- Catches crumbs under the exit end of an oven's conveyor; pulled right out and emptied daily, without tools.
- Datum: oven's outer wall at the belt's centre, level with the underside of the conveyor rails; x outward, y across, z up.
- It hangs on two ledges along the rails. Their tops are at z 1.5, their inner edges at y ±231, and the rails' webs are at y ±261.5.
- Above: cross members down to z 6.8, and an end plate at x 387 to 388.5 whose lower edge is at z 5.5.
- Open space below.
- A folded pull, 160 mm wide, is welded under the floor as a separate piece; its grip hangs at x 340, down to z -32.
- Load: up to 2 kg of crumbs and grease.
- Warm; washed in a sink.
- 300 a year.

The drawer has to pass under the end plate, so nothing on it may stand above z 5.5. It hangs by two side rims whose tops are at z 2.5, which leaves 3 mm.

The tray drops 12 mm below the rails and holds about 2 litres. It is 460 mm wide, with 1 mm of play to each ledge. The rims reach y ±245 and rest 14 mm on the ledges. A length of 375 mm fills the space from the oven's wall to just short of the end plate.

It is 1 mm stainless 304, light to carry and easy to wash, cut by laser and folded. The ends fold up between the sides, and the corners are then welded shut by hand to keep grease in. There is no end stop, so it comes straight out.

The model, in CadQuery:

```python
"""Exit drawer."""

import cadquery as cq

SKIN = 1
WALL = 1.5
DRAWER_L, DRAWER_Y, DRAWER_DROP, DRAWER_RIM = (472, 375), 230, 12, 15  # entry and exit drawer

length = DRAWER_L[1]

y, rim = DRAWER_Y - SKIN, DRAWER_Y + DRAWER_RIM

# Sheet folded along x, inside radius SKIN: floor, side walls and rims
tray = (
    cq.Workplane("YZ", origin=(2 * SKIN, 0, 0))
    .moveTo(0, -DRAWER_DROP)
    .lineTo(y - SKIN, -DRAWER_DROP)
    .tangentArcPoint((2 * SKIN, 2 * SKIN))
    .lineTo(y + SKIN, WALL - SKIN)
    .tangentArcPoint((SKIN, SKIN))
    .lineTo(rim, WALL)
    .lineTo(rim, WALL + SKIN)
    .lineTo(y + 2 * SKIN, WALL + SKIN)
    .tangentArcPoint((-2 * SKIN, -2 * SKIN))
    .lineTo(y, 2 * SKIN - DRAWER_DROP)
    .tangentArcPoint((-SKIN, -SKIN))
    .lineTo(0, SKIN - DRAWER_DROP)
    .close()
    .extrude(length - 4 * SKIN)
    .mirror("XZ", union=True)
)

# Square flanges at both ends of the floor.
# The corners are welded shut; they are drawn open, as they leave the brake
flange = (
    cq.Workplane("XZ")
    .moveTo(3 * SKIN, -DRAWER_DROP)
    .lineTo(2 * SKIN, -DRAWER_DROP)
    .tangentArcPoint((-2 * SKIN, 2 * SKIN))
    .lineTo(0, WALL)
    .lineTo(SKIN, WALL)
    .lineTo(SKIN, 2 * SKIN - DRAWER_DROP)
    .tangentArcPoint((SKIN, -SKIN))
    .lineTo(3 * SKIN, SKIN - DRAWER_DROP)
    .close()
    .extrude(y - SKIN, both=True)
)

result = tray.union(flange).union(flange.mirror("YZ", (length / 2, 0, 0)))
```
